The body of a caulking gun holds a cartridge 47 to 50 mm across and up to 222 mm long (15 mm nozzle thread) plus a 14 mm pusher, gives the palm a handle, and guides a 7.94 mm rod on the cartridge's axis; 100,000 a year, for wet sites. From the rod's axis and the cradle's back, a 5.9 mm trigger pivot lies 34.5 mm below and 34.5 behind, between cheeks 14.2 apart, and the trigger's drive pin, also 5.9, starts 21.4 below and 43.7 behind; three plates rest 40.7 behind, with springs of 12.5 mm on the rod and 11 mm 16 below it, both seated 9.5 behind; a 3.42 mm brake plate with a 5 mm fork rocks on an edge 15.5 above and 62.5 behind, pressed by a 12 mm spring seated 50 behind. Peak loads are 1.5 kN forward from the cartridge, and rearward 1.8 kN from the pivot or, hand open, 1.5 kN from the brake plate; it hangs from a 6 mm cord.

One aluminium die casting takes the pull from front wall to pivot without a joint. It parts on the middle plane, and a slide leaving upward forms the cradle, which is 50.6 mm inside, 238 mm long and drafted 1.2°.

The 2.5 mm shell has about 250 mm² of section. At 1.5 kN the direct pull is 6 MPa, and the 13 mm between thrust and centroid adds about 14 MPa at the rims, before their beads are counted. The front wall is 4.5 mm thick, with a 26 mm slot for the nozzle.

Two drilled 8.2 mm bores guide the rod, one at each end of the window for the plates. A peg locates the lower spring, and a 13 mm pocket the brake's; a second, small slide leaving rearward forms that pocket. Bosses widen the pivot to 13.2 mm, which leaves 0.5 mm to each cheek at the pin. The rear wall rises into an ear with an 8.2 mm hole for the cord. Powder coat keeps the weather off. The holes are drilled after it, since 0.06 mm or more a side would close the 6 mm pivot hole on its 5.9 mm pin.

The model, in CadQuery:

```python
"""Frame.

The rod's axis is Z, with the nozzle end at +Z; z = 0 is the cradle's back. The handle is at +X, so down is +X and behind is -Z.
"""

import cadquery as cq
from math import copysign, degrees, radians, sin, tan

DRAFT, EDGE = 2, 0.8        # die castings: draft, and the radius of edges and fillets
CRADLE_R, CRADLE_WALL, CRADLE_L = 25.3, 2.5, 238
REAR_WALL, FRONT_WALL, WALL_EDGE, NOZZLE_SLOT = 5.5, 4.5, 1.2, 26
INSIDE_DRAFT, END_DRAFT = 1.2, 1
CRADLE_OUT = CRADLE_R + CRADLE_WALL
CRADLE_FRONT = REAR_WALL + CRADLE_L
CRADLE_END = CRADLE_FRONT + FRONT_WALL
RIM_X, REAR_KNEE, FRONT_KNEE, SHOULDER_X, HORN_X = -8.5, 14, CRADLE_FRONT - 6.5, -20.5, -17
BEAD_R, BEAD_Y = 2.3, CRADLE_R + 2
EAR_X, EAR_R = -35.5, 10    # hanging eye, drilled like the guides
BEAD = [(-19, 2.8, 0), (RIM_X, REAR_KNEE, 3), (RIM_X, FRONT_KNEE, 3), (-15.5, CRADLE_END - 2.7, 0)]
CRADLE_SIDE = [(30, 0, 0), (-50, 0, 0), (-50, REAR_WALL + 0.5, 0), (SHOULDER_X + 1, REAR_WALL + 0.5, 0), (RIM_X - 1, REAR_KNEE + 1, 0),
               (RIM_X - 1, FRONT_KNEE, 0), (HORN_X, CRADLE_FRONT + 1, 0), (HORN_X, CRADLE_END, 0), (30, CRADLE_END, 0)]
PIVOT_X, PIVOT_Z, PIN_PITCH = 34.5, -34.5, 16
TRIGGER_ANGLE = 35
RIVET_D = 5.9
RIVET_HOLE = 6
DRIVE_Z = PIVOT_Z - PIN_PITCH * sin(radians(TRIGGER_ANGLE))
PLATE_T = 3.42
PLATE_REST = DRIVE_Z + RIVET_D / 2
FULCRUM_X = -15.5
FULCRUM_Z = -62.5
FORK_W = 5
LUG_WEB_X = -11.4
STRAP_HALF, BODY_HALF, POST_HALF, BLADE_HALF, RIB_HALF, WEB_HALF, PALM_HALF = 7, 4.5, 4.4, 3, 4, 2, 6
RIB_EDGE, BLADE_EDGE, PALM_CROWN, DIMPLE_DEPTH, MARK_DEPTH = 3, 1.5, 2, 1.5, 0.3
FRONT_BOSS_D, REAR_BOSS_D, BORE_D = 14.5, 16, 8.2
WINDOW_FRONT, WINDOW_TOP, WINDOW_BOTTOM, BODY_REAR = -9.5, -19.7, 26.5, -55
LUG_X, LUG_END = -9.5, -71.3
LUG_Z = FULCRUM_Z + FORK_W / 2 * tan(radians(DRAFT))    # at the parting; it falls to the fulcrum under the fork's tines
PEG_X, PEG_D, PEG_L = 16, 8.6, 4
POCKET_D, POCKET_FLOOR, BORE_SINK = 13, -50, 10     # seat of the brake spring, and lead-in of the rear guide
PIVOT_BOSS_D, PIVOT_BOSS_HALF = 12, 6.6
SUNK = 2                                    # the body's outlines start inside the rear wall
NIB_Z = FULCRUM_Z + PLATE_T                 # stops the brake plate when it stands square
DRIVE_ROOM = DRIVE_Z - RIVET_D / 2 - 0.5
STRAP = [(-23, SUNK, 0), (WINDOW_TOP, SUNK, 0), (WINDOW_TOP, -50.5, 9), (13, -50.5, 2), (21.5, -57.6, 11), (31, -52, 3),
         (41, -55.3, 6), (49.5, -53, 4), (51, -60.5, 4), (59, -67.8, 3), (67, -60.5, 14), (171.5, -72.7, 1.5),
         (171, -77, 1.5), (156, -77, 40), (69, -64.8, 8), (60.5, -75.3, 2.5), (45, -60, 42), (29, -55.7, 10),
         (23, -57.9, 6), (19.5, -57.5, 0), (19.3, NIB_Z, 1.2), (16.3, NIB_Z, 1.2), (16.3, -56.3, 0), (14, BODY_REAR, 3),
         (-16, BODY_REAR, 4), (-20, -51.5, 1), (-20, LUG_Z, 2.5), (FULCRUM_X, LUG_Z, 8), (LUG_X, -63.8, 2),
         (LUG_X, LUG_END, 2.5), (-16, LUG_END, 5), (-23, -63.5, 0)]
TOP_RIB = [(-28.3, SUNK, 0), (-21, SUNK, 0), (-21, -65, 0), (-28.3, -55.5, 4)]
BODY = [(-21, SUNK, 0), (25.3, SUNK, 0), (52, -43.5, 5), (63.5, -45.6, 0), (71, -63, 0), (67, -63, 0), (60.8, -48.3, 1),
        (50.5, -45.3, 1), (46.3, -39.5, 1), (31, -46, 4), (31, -54, 0), (22, -56.4, 0), (13, -53, 0), (5, -53, 0), (5, DRIVE_ROOM, 0),
        (WINDOW_BOTTOM, DRIVE_ROOM, 4.5), (WINDOW_BOTTOM, -14, 8), (22.5, WINDOW_FRONT, 2), (-12, WINDOW_FRONT, 2),
        (-17, -13, 2), (-21, -13, 0)]
BLADE = [(62.5, -45.6, 0), (170, -65.8, 5), (172.3, -75, 2), (157, -75.3, 0), (69, -63.2, 0)]
PALM = [(33, -54.9, 0), (45.5, -59.8, 40), (60.3, -75, 2.5), (69, -64.6, 8), (155, -76.9, 50), (167.5, -74.7, 0)]
POST = [(-21.5, -34.5, 0), (WINDOW_TOP - 0.1, -34.5, 0), (WINDOW_TOP - 0.1, PLATE_REST - 0.2, 5), (0, PLATE_REST - 0.2, 0), (0, -52, 0), (-21.5, -52, 0)]
LUG_WEB = [(-21.5, -51, 0), (LUG_WEB_X, -51, 0), (LUG_WEB_X, -65, 0), (-21.5, -63.5, 0)]
PANEL = [(30, -40, 0), (46.5, -37.5, 0), (51.5, -44.5, 0), (62, -47, 0), (68, -62.5, 0), (59.5, -70, 0), (45, -58.5, 0), (29, -54.3, 0)]
DIMPLE = [(40.5, -56.8, 1), (49.3, -55.5, 2), (49.3, -61.8, 1.8)]
MARKS = [(-15, -5.5, 5.5, BODY_HALF), (16, -5.5, 5.5, BODY_HALF), (-12.5, -68.3, 3.6, STRAP_HALF), (34, -55.2, 3, STRAP_HALF),
         (59.5, -55.5, 6, WEB_HALF), (89, -54.8, 6, BLADE_HALF), (134, -62.5, 5.5, BLADE_HALF),
         (-5, 6, 8, CRADLE_OUT), (-4, CRADLE_FRONT - 1, 6, CRADLE_OUT)]


def rounding(before, at, after):
    """Start, middle, end and centre of the arc that rounds a corner (x, y, radius)."""
    tip, radius = cq.Vector(*at[:2]), at[2]
    a = (cq.Vector(*before[:2]) - tip).normalized()
    b = (cq.Vector(*after[:2]) - tip).normalized()
    half = a.getAngle(b) / 2
    inward = (a + b).normalized()
    reach = radius / tan(half)
    centre = tip + inward * (radius / sin(half))
    return tip + a * reach, centre - inward * radius, tip + b * reach, centre


def follow(wp, corners):
    """Draw on through the corners between the first and the last, each with its radius."""
    for before, at, after in zip(corners, corners[1:], corners[2:]):
        start, middle, end, _ = rounding(before, at, after)
        wp = wp.lineTo(start.x, start.y)
        if at[2]:
            wp = wp.threePointArc(middle, end)
    return wp


def outline(wp, corners):
    first = rounding(corners[-1], corners[0], corners[1])[2]
    return follow(wp.moveTo(first.x, first.y), corners + corners[:2]).close()


def path(corners, y=0):
    """An open path parallel to the XZ plane, and a workplane across its start."""
    (x0, z0, _), (x1, z1, _) = corners[:2]
    line = follow(cq.Workplane("XZ", origin=(0, y, 0)).moveTo(x0, z0), corners).lineTo(*corners[-1][:2])
    across = cq.Plane(origin=(x0, y, z0), xDir=(0, 1, 0), normal=(x1 - x0, 0, z1 - z0))
    return line.wire().val(), cq.Workplane(across)


def inset(corners, d):
    """The corners of an outline whose sides have moved inward."""
    points = [cq.Vector(x, y) for x, y, _ in corners]
    pairs = list(zip(points, points[1:] + points[:1]))
    sides = [(b - a).normalized() for a, b in pairs]
    d = copysign(d, sum(a.cross(b).z for a, b in pairs))
    moved = []
    for i, (_, _, radius) in enumerate(corners):
        before, after = sides[i - 1], sides[i]
        tip = points[i] + cq.Vector(0, 0, 1).cross(before + after) * (d / (1 + before.dot(after)))
        if radius:
            radius -= copysign(d, d * before.cross(after).z)
        moved.append((tip.x, tip.y, radius))
    return moved


def drafted(corners, depth, angle):
    """An outline of the XY plane, extruded with draft: flat sides, and cones at the rounded corners."""
    top = inset(corners, depth * tan(radians(angle)))
    up = cq.Vector(0, 0, depth)
    low, high = [[rounding(c[i - 1], c[i], c[(i + 1) % len(c)]) for i in range(len(c))] for c in (corners, top)]
    faces = [cq.Face.makeFromWires(outline(cq.Workplane("XY"), corners).val()),
             cq.Face.makeFromWires(outline(cq.Workplane("XY", origin=(0, 0, depth)), top).val())]
    for i, (start, _, end, centre) in enumerate(low):
        top_start = high[i][0] + up
        side = [low[i - 1][2], start, top_start, high[i - 1][2] + up]
        faces.append(cq.Face.makeFromWires(cq.Wire.makePolygon(side, close=True)))
        if corners[i][2]:
            a, b = start - centre, end - centre
            section = cq.Wire.makePolygon([centre, start, top_start, centre + up], close=True)
            wedge = cq.Solid.revolve(section, [], degrees(a.getAngle(b)), centre, centre + a.cross(b))
            faces.append(cq.Workplane(obj=wedge).faces("%CONE").val())
    return cq.Workplane(obj=cq.Solid.makeSolid(cq.Shell.makeShell(faces)))


def slab(corners, half, edge=0.0, angle=DRAFT):
    """An outline drawn from the parting plane to both sides, with draft and rounded edges."""
    part = drafted(corners, half, angle).rotate((0, 0, 0), (1, 0, 0), 90)
    if edge:
        part = part.faces("<Y").edges().fillet(edge)
    return part.union(part.mirror("XZ"))


def recesses(corners, face, depth, angle):
    """A cutter that sinks an outline into both side faces."""
    one = drafted(corners, depth, angle).rotate((0, 0, 0), (1, 0, 0), 90).translate((0, face, 0))
    return one.union(one.mirror("XZ"))


def side_faces(part, half):
    return part.faces("|Y").filter(lambda f: abs(abs(f.Center().y) - half) < 0.01).vals()


def rectangle(x0, x1, z0, z1):
    return [(x0, z0, 0), (x1, z0, 0), (x1, z1, 0), (x0, z1, 0)]


def trough(radius, z0, z1, angle=0, top=-60):
    """A U section along Z that opens toward -X."""
    flare = radius - top * tan(radians(angle))
    return (
        cq.Workplane("XY", origin=(0, 0, z0))
        .moveTo(0, radius)
        .threePointArc((radius, 0), (0, -radius))
        .lineTo(top, -flare)
        .lineTo(top, flare)
        .close()
        .extrude(z1 - z0)
    )


def cartridge_room():
    """The inside of the cradle, drafted for a slide that leaves toward -X."""
    lean = tan(radians(INSIDE_DRAFT))
    ends = [(x, REAR_WALL + x * lean) for x in (-55, 30)] + [(x, CRADLE_FRONT - x * lean) for x in (30, -55)]
    room = trough(CRADLE_R, 0, CRADLE_END, INSIDE_DRAFT).intersect(
        cq.Workplane("XZ", origin=(0, 30, 0)).polyline(ends).close().extrude(60)
    )
    return room.edges().filter(lambda e: e.BoundingBox().zlen < 5 and e.Center().x > -50).fillet(EDGE)


def make_cradle():
    room = cartridge_room()
    # shell, with the ear of the rear wall
    side = [(0, CRADLE_OUT, 0), (SHOULDER_X, CRADLE_OUT, 3), (SHOULDER_X - 2, EAR_R + 1, 5), (EAR_X, EAR_R, 0)]
    other_side = [(x, -y, r) for x, y, r in reversed(side)]
    shell = follow(cq.Workplane("XY").moveTo(0, CRADLE_OUT), side).lineTo(EAR_X, EAR_R)
    shell = shell.threePointArc((EAR_X - EAR_R, 0), (EAR_X, -EAR_R))
    shell = follow(shell, other_side).lineTo(0, -CRADLE_OUT)
    shell = shell.threePointArc((CRADLE_OUT, 0), (0, CRADLE_OUT)).close()
    cradle = (
        shell.extrude(CRADLE_END)
        .intersect(slab(CRADLE_SIDE, 30, angle=END_DRAFT))
        .cut(room)
        .cut(trough(NOZZLE_SLOT / 2, CRADLE_FRONT - 2, CRADLE_END + 5, DRAFT))
    )
    edges = cradle.edges().vals()
    ends = [e for e in edges if not 1 < e.Center().z < CRADLE_END - 1 and abs(e.Center().y) > 0.1]
    ear = [e for e in edges if e.Center().x < SHOULDER_X and abs(e.Center().z - REAR_WALL) < WALL_EDGE
           and 0.1 < abs(e.Center().y) < CRADLE_R - 1]
    cradle = cradle.newObject(ends + ear).fillet(WALL_EDGE)
    # bead along both rims
    line, across = path(BEAD, -BEAD_Y)
    bead = (
        across.transformed(rotate=(0, 0, -90))      # the seam runs inside the wall
        .circle(BEAD_R)
        .sweep(line, transition="transformed")
        .faces("%PLANE")
        .edges()
        .fillet(1.5)
    )
    return cradle.union(bead.union(bead.mirror("XZ"))).cut(room)


def make_frame_casting():
    frame = (
        make_cradle()
        .union(slab(STRAP, STRAP_HALF, EDGE))
        .union(slab(TOP_RIB, RIB_HALF, RIB_EDGE))
        .union(slab(BODY, BODY_HALF, EDGE))
        .union(slab(BLADE, BLADE_HALF, BLADE_EDGE))
        .union(slab(POST, POST_HALF))
        .union(slab(LUG_WEB, WEB_HALF))
        .union(slab(PANEL, WEB_HALF))
    )
    # crown on the back of the handle, for the palm
    line, across = path(PALM)
    frame = frame.union(across.ellipse(PALM_HALF, PALM_CROWN).sweep(line))
    # guide bosses of the rod
    for d, z0, z1 in ((FRONT_BOSS_D, WINDOW_FRONT, SUNK), (REAR_BOSS_D, BODY_REAR, PLATE_REST)):
        round_bar = cq.Workplane("XY", origin=(0, 0, z0 - 5)).circle(d / 2).extrude(30)
        frame = frame.union(slab(rectangle(-9, 9, z0, z1), 9).intersect(round_bar))
    # peg of the tail spring
    peg = cq.Workplane("XY", origin=(PEG_X, 0, WINDOW_FRONT)).cylinder(2 * PEG_L, PEG_D / 2)
    frame = frame.union(peg.faces("<Z").edges().fillet(1.5))
    # bosses at the pivot
    boss = (
        cq.Workplane("XZ", origin=(PIVOT_X, 1 - BODY_HALF, PIVOT_Z))
        .circle(PIVOT_BOSS_D / 2)
        .extrude(PIVOT_BOSS_HALF - BODY_HALF + 1, taper=DRAFT)
    )
    frame = frame.union(boss).union(boss.mirror("XZ"))
    # fillets where the webs meet the ribs; the web that the brake plate straddles stays square
    roots = []
    for web in side_faces(frame, POST_HALF) + [f for f in side_faces(frame, WEB_HALF) if f.Center().x > 0]:
        for e in web.outerWire().Edges():
            box = e.ancestors(frame.val(), "Face").BoundingBox()
            if max(box.ymax, -box.ymin) > abs(web.Center().y) + 0.1:    # a rib rises from this edge
                roots.append(e)
    for blade in side_faces(frame, BLADE_HALF):
        if blade.Center().x > 0:
            longest = sorted(blade.Edges(), key=lambda e: e.Length())[-2:]
            roots.append(min(longest, key=lambda e: e.Center().z))
    frame = frame.newObject(roots).fillet(EDGE)
    frame = frame.cut(recesses(DIMPLE, STRAP_HALF, DIMPLE_DEPTH, 5))
    for x, z, d, face in MARKS:
        frame = frame.cut(cq.Workplane("XZ", origin=(x, MARK_DEPTH - face, z)).circle(d / 2).extrude(MARK_DEPTH))
    spring_pocket = (
        cq.Workplane("XY", origin=(0, 0, BODY_REAR))
        .circle(POCKET_D / 2)
        .extrude(POCKET_FLOOR - BODY_REAR, taper=DRAFT)
    )
    return frame.cut(spring_pocket)


frame = (
    make_frame_casting()
    .copyWorkplane(cq.Workplane(cq.Plane(origin=(0, 0, POCKET_FLOOR), xDir=(1, 0, 0), normal=(0, 0, -1))))
    .pushPoints([(0, 0)])
    .cskHole(BORE_D, BORE_SINK, 90, depth=REAR_WALL + 1 - POCKET_FLOOR)
    .copyWorkplane(cq.Workplane("XY", origin=(EAR_X, 0, REAR_WALL)))
    .pushPoints([(0, 0)])
    .hole(BORE_D)
    .copyWorkplane(cq.Workplane("XZ", origin=(PIVOT_X, -PIVOT_BOSS_HALF, PIVOT_Z)))
    .pushPoints([(0, 0)])
    .hole(RIVET_HOLE)
)

result = frame
```
